Front half of the shell round a robot's waist. People see it and bump into it; air for two fans passes through it. Heights z count from the hip axis, y runs back from the seam with the rear half.

- Frame: a plate 228 mm wide, its front face at y = -48. Four posts stand on it to y = -80, at x = ±24, z = 218 and 357, with M4 thread-forming studs.
- Fans, 50 mm square, at x = ±84, z = 280, reach y = -58. Glued grilles cover the air openings in front and at the sides; the side grilles span the seam.
- Below, a 105 mm waist column turns inside the shell. The hip's 61 mm radius must stay clear.
- Above, the chest shell begins at z = 344 and must overlap this one.
- A light bar, 162 by 10 mm, stands upright on the centre line at z = 233, with a lead at its lower end.
- 100 a year for eight years, painted, all alike.

The shell needs bosses, windows and a pocket in one piece, the same for eight years. I mould it in PC-ABS, which is tough and takes paint, with 3 mm walls. A formed sheet couldn't carry the bosses.

The edges between the faces are rounded by 5 mm outside and by 2 mm inside, about the same centres, so the wall is 3 mm there too. Sharp inside edges would thin it to 2.2 mm at the lower front edge, and a knock could start a crack in the corner. The raised rib takes knocks first, so its inside edges are rounded too, by 1 mm under 2 mm outside; more would thicken its corners.

Everything is shaped to leave the tool straight to front and rear. The flanks have 1° of draft from the seam. The front air windows are cut along the same direction, not square to their slanting faces. The side windows run out into the seam edge, so the tool needs no slides.

Four bosses, 8.5 mm across with 3.4 mm holes, meet the posts at y = -80. The studs form their own thread, and no screw shows outside. The lower two bosses are 3.2 mm thick at the root, more than the wall they stand on, so the rib's front will have sink marks there. A root of 1.8 mm, 60% of the wall, would avoid them, but with its draft such a boss is under 6 mm across at the mouth, and an M4 stud needs about 8 mm or it may split the boss. So I have those two spots filled and rubbed flat before painting; the upper two are hidden by the chest shell.

The shell spans z = 113 to 374. That keeps it well above the hip and 30 mm up inside the chest shell. A 108 mm opening clears the waist column by 1.5 mm all round. A raised rib down the front, to y = -107, carries the light bar in a pocket 1 mm deep, with a 5 mm hole for its lead.

The part in build123d (millimetres):

```python
"""Front abdomen. The sink marks over its lower two bosses are filled and rubbed flat before painting."""

import functools
import math
from collections import namedtuple
from build123d import *

WAIST = 190  # from the hip axis up to the waist's output
PITCH = {2: 0.4, 2.5: 0.45, 3: 0.5, 4: 0.7, 5: 0.8, 6: 1, 8: 1.25, 10: 1.5, 16: 1.5}
CLEAR = {2: 2.4, 2.5: 2.9, 3: 3.4, 4: 4.5, 5: 5.5, 6: 6.6, 8: 9, 10: 11}
SIDES = (1, -1)
Bore = namedtuple("Bore", "kind at along d depth blind sink", defaults=(False, 0))  # kind: plain, tap, ream or flat


def facing(at, z, x=None):
    return Plane(at, x_dir=x, z_dir=z).location


def half_section(profile):
    """The sketch that a turned piece is revolved from."""
    with BuildSketch(Plane.XZ) as sketch:
        with BuildLine():
            Polyline([(d / 2, z) for d, z in profile], close=True)
        make_face()
    return sketch.sketch


def spun(profile):
    with BuildPart() as part:
        revolve(half_section(profile))
    return part.part


def rod(d, z0, z1):
    return Solid.make_cylinder(d / 2, abs(z1 - z0), Plane.XY.offset(min(z0, z1)))


def brick(x0, x1, y0, y1, z0, z1):
    return Solid.make_box(abs(x1 - x0), abs(y1 - y0), abs(z1 - z0), Plane((min(x0, x1), min(y0, y1), min(z0, z1))))


def outline(points, plane=Plane.XY):
    """A sketch through (u, v) or (u, v, corner radius)."""
    with BuildSketch(plane) as sketch:
        with BuildLine():
            Polyline([p[:2] for p in points], close=True)
        make_face()
        for p in points:
            if len(p) > 2 and p[2]:
                fillet(sketch.vertices().sort_by_distance((p[0], p[1], 0))[0], p[2])
    faces = [f if f.normal_at().dot(plane.z_dir) > 0 else -f for f in sketch.sketch.faces()]
    return Sketch(faces)


def prism(points, plane, low, high):
    with BuildPart() as part:
        extrude(outline(points, plane.offset(low)), high - low)
    return part.part


def drill_depth(bore):
    """How deep the drill's full diameter goes: three pitches past a blind thread."""
    return bore.depth + (3 * PITCH[bore.d] if bore.kind == "tap" and bore.blind else 0)


def holes(bores):
    """What drills, taps and reamers take away."""
    tools = []
    for b in bores:
        mouth = [(0, -0.5), (b.sink, -0.5), (b.sink, 0), (b.d, (b.sink - b.d) / 2)] if b.sink else [(0, -0.5), (b.d, -0.5)]
        core, deep = b.d - PITCH[b.d] if b.kind == "tap" and b.blind else b.d, drill_depth(b)
        tail = [(core, b.depth), (core, deep)] if deep > b.depth else []
        tip = deep + (0.3 * core if b.blind and b.kind != "flat" else 0)
        tools.append(facing(b.at, b.along) * spun(mouth + [(b.d, b.depth), *tail, (0, tip)]))
    return tools


def facet(a, b, c):
    """The plane through three corners."""
    return Plane(a, z_dir=(Vector(b) - Vector(a)).cross(Vector(c) - Vector(a)))


def faceted(planes, inside, inset, radius):
    """The body within the planes and their mirror images, with rounded edges."""
    with BuildPart() as part:
        with Locations(inside):
            Box(900, 900, 900)
        for plane in planes:
            out = plane.z_dir * math.copysign(1, plane.z_dir.dot(plane.origin - Vector(inside)))
            for s in SIDES if abs(out.X) > 1e-6 else (1,):
                at = plane.origin - out * inset
                split(bisect_by=Plane((s * at.X, at.Y, at.Z), z_dir=(s * out.X, out.Y, out.Z)), keep=Keep.BOTTOM)
        if radius:
            fillet(part.edges(), radius)
    return part.part


def half(part, side):
    """The front (-1) or rear (1) half of a cover, with its seam."""
    return part & brick(-400, 400, side * 0.2, side * 400, 0, 800)


def side_slope(a, b):
    return facet((0, *a), (1, *a), (0, *b))


WAIST_D = 105
FRAME_Y, FRAME_T = 43, 5
SHELL_T, BOSS_D, WELL_D = 3, 8.5, 8.5
FRONT_SCREWS = {"abdomen": [(s * 24, z) for s in SIDES for z in (218, 357)], "chest": [(s * 56, z) for s in SIDES for z in (392, 478)]}  # x, z
REAR_SCREWS = {"abdomen": [(s * 46, z) for s in SIDES for z in (218, 357)], "chest": [(s * 34, z) for s in SIDES for z in (412, 478)]}
STRIP, STRIP_Z = (10, 162), 233
RIB_X, RIB_Y = (33, 46), (-107, -95)
CHEST_LOW = 344
ABDOMEN_LOW = 113
ABDOMEN_TOP = 374
ABDOMEN_IN = (0, 0, 240)
RIB_IN = (0, -95, 240)
DRAFT = 1  # of the moulded covers, from the seam
GRILLE_FRONT = Plane((62, RIB_Y[1], 0), (73, 33, 0), (33, -73, 0))
GRILLE_SIDE = Plane((124, 0, 135), (0, 1, 0), (210, 0, -13))
ABDOMEN_FLANKS = [((0, ABDOMEN_TOP + 30), (1, ABDOMEN_TOP + 30)), ((137, 345), (124, 135)), ((124, 135), (62, ABDOMEN_LOW)), ((1, ABDOMEN_LOW), (0, ABDOMEN_LOW))]
ABDOMEN_FACETS = {-1: [Plane.XZ.offset(-RIB_Y[1]), GRILLE_FRONT], 1: [Plane.XZ.offset(-90), facet((74, 90, 0), (74, 90, 1), (135, 52, 0))]}
RIB_PLANES = [Plane.XZ.offset(-RIB_Y[0]), Plane.XZ.offset(80), facet((RIB_X[0], RIB_Y[0], 0), (RIB_X[0], RIB_Y[0], 1), (RIB_X[1], RIB_Y[1], 0)),
              side_slope((RIB_Y[0], ABDOMEN_LOW + 10), (RIB_Y[1], ABDOMEN_LOW + 8)), side_slope((RIB_Y[0], CHEST_LOW + 7), (RIB_Y[1], CHEST_LOW + 8))]
SIDE_WINDOW = [(-45, 40, 4), (0, 38), (36, 40, 4), (36, 193, 4), (0, 195), (-45, 193, 4)]
COVER_POSTS = {"chest": 70, "abdomen": 32}  # lengths
GRILLES = {"front": (GRILLE_FRONT, [(4, 150, 10), (64, 160, 5), (76, 343, 3), (4, 308, 22)]), "side": (GRILLE_SIDE, [(-57, 26, 6), (46, 26, 10), (48, 207, 6), (-57, 207, 4)])}
GRILLE_RIM = 12


def shell_body(flanks, facets, inside, side, inset):
    """A torso cover's solid, a little past the seam. Its edges are rounded about the same centres inside and out."""
    return faceted([Plane.XZ.offset(side * 20), *facets[side], *[flank(a, b, side) for a, b in flanks]], Vector(inside) + Vector(0, side * 20, 0), inset, 5 - inset)


def flank(a, b, side):
    """The plane through two points of the seam, taken clockwise from the front, with draft toward that side."""
    out = Vector(a[1] - b[1], 0, b[0] - a[0]).normalized()
    return Plane((a[0], 0, a[1]), z_dir=out + Vector(0, side * math.tan(math.radians(DRAFT)), 0))


Moulding = namedtuple("Moulding", "outside room")  # what the cavity leaves free, and what the core fills of that


def with_bosses(outside, inside, openings, part, side):
    """Front bosses take the posts that stand on the frame; rear ones are wells for a screw."""
    widen, seat = 200 * math.tan(math.radians(DRAFT)), FRAME_Y + FRAME_T + COVER_POSTS[part] * (side < 0)
    frames = [facing((x, side * seat, z), (0, side, 0)) for x, z in (FRONT_SCREWS if side < 0 else REAR_SCREWS)[part]]
    if side < 0:
        boss = spun([(3.4, 0), (BOSS_D, 0), (BOSS_D + widen, 100), (3.4 - 0.55 * widen, 100)])
    else:
        boss = spun([(CLEAR[4], 0), (WELL_D + 5, 0), (WELL_D + 5 + widen, 100), (0, 100), (0, SHELL_T + 1), (CLEAR[4], SHELL_T + 1)])
        outside = outside.cut(*[f * spun([(0, SHELL_T), (WELL_D, SHELL_T), (WELL_D + widen, 100 + SHELL_T), (0, 100 + SHELL_T)]) for f in frames])
    return Moulding(half(outside, side), inside.cut(*[f * boss for f in frames]).fuse(*openings))


def grille_windows():
    """Behind the left grilles."""
    with BuildPart() as front:
        loft([Pos(0, y, 0) * GRILLE_FRONT.location * outline(grille_field("front", rim)) for y, rim in ((-1, GRILLE_RIM), (6, GRILLE_RIM - 0.6))], ruled=True)
    return [front.part, prism(SIDE_WINDOW, GRILLE_SIDE, -7, 2)]


def grille_field(kind, rim=GRILLE_RIM):
    """The pierced field inside a grille's rim."""
    corners = [Vector(*p[:2]) for p in GRILLES[kind][1]]
    lefts = [(b - a).normalized().rotate(Axis.Z, 90) for a, b in zip(corners, corners[1:] + corners[:1])]
    inner = [p + (lefts[k - 1] + lefts[k]) / (1 + lefts[k - 1].dot(lefts[k])) * rim for k, p in enumerate(corners)]
    return [(p.X, p.Y, 4) for p in inner]


@functools.cache
def abdomen_moulding(side):
    outside, inside = (shell_body(ABDOMEN_FLANKS, ABDOMEN_FACETS, ABDOMEN_IN, side, inset) for inset in (0, SHELL_T))
    outside = outside.split(-flank((0, ABDOMEN_TOP), (1, ABDOMEN_TOP), side))
    windows = grille_windows()[side > 0:]
    openings = [rod(WAIST_D + 3, 0, WAIST - 20), *windows, *[w.mirror(Plane.YZ) for w in windows]]
    if side < 0:
        outside += faceted(RIB_PLANES, RIB_IN, 0, 2)
        outside -= Pos(0, RIB_Y[0] + 1, STRIP_Z) * Rot(90, 0, 0) * make_light_strip(0.3)
        inside += faceted(RIB_PLANES, RIB_IN, SHELL_T, 1)
        openings += holes([Bore("plain", (0, RIB_Y[0], STRIP_Z - 70), (0, 1, 0), 5, 8)])
    return with_bosses(outside, inside, openings, "abdomen", side)


def make_light_strip(grow=0):
    with BuildPart() as strip:
        with BuildSketch():
            SlotOverall(STRIP[1] + grow, STRIP[0] + grow, rotation=90)
        extrude(amount=2.5 + grow)
    return strip.part


side = -1

moulding = abdomen_moulding(side)
with BuildPart() as cover:
    add(moulding.outside)
    add(moulding.room, mode=Mode.SUBTRACT)

result = cover.part
```
